This part is the base of the bracket that a generator's folding lift handle swings on. Use the handle's pivot height as datum.

Behind it is a sheet-steel rail whose flat face ends 17.7 mm above datum. Two M8 flange bolts, heads 17.9 mm across, hold the part to the rail at datum height, 31 mm either side of centre. On its front it carries two upright cheeks, 3.04 mm thick and 33.2 mm apart inside, reaching from 23.4 mm above datum to 26.6 mm below. It also carries a stop bar level with their top ends, and a stick-on rubber buffer 12 mm across, centred 19.5 mm below datum.

A 300 N lift at the grip tips the bracket with 113 N·m, top edge toward the rail. It stands outdoors, and we need 30,000 a year.

The lift presses the plate's top against the rail and pulls on the bolts: 113 N·m over 17.7 mm is 6.4 kN, or 3.2 kN a bolt. The plate bends between each bolt and the nearer cheek, 11.4 mm away. Over the full 50 mm height, 4.76 mm S355 sees about 193 MPa. The 3.04 mm sheet of the cheeks would see over 470 MPa and yield.

It is a flat stamping, 86 x 50 mm. The height matches the cheeks and backs them from end to end, and it leaves a seat for the buffer. The width leaves 12 mm from each bolt's centre to the edge, which supports the whole flange of the head. The bolt holes are 9 mm, for some play against the rail. It is powder coated after the cheeks and stop are welded on.

CAD program (CadQuery, mm):

```python
"""Hinge plate."""

import cadquery as cq

STOUT = 4.76
HINGE_BOLT = 31
HINGE_H = 50
STOP_R = 21

HINGE_TOP = STOP_R + STOUT / 2

plate = (
    cq.Workplane("XY")
    .center(0, HINGE_TOP - HINGE_H / 2)
    .rect(2 * HINGE_BOLT + 24, HINGE_H)
    .extrude(STOUT)
    .edges("|Z")
    .fillet(3)
)

bolt_holes = (
    cq.Workplane("XY")
    .rarray(2 * HINGE_BOLT, 1, 2, 1)
    .circle(4.5)
    .extrude(STOUT)
)

result = plate.cut(bolt_holes)
```
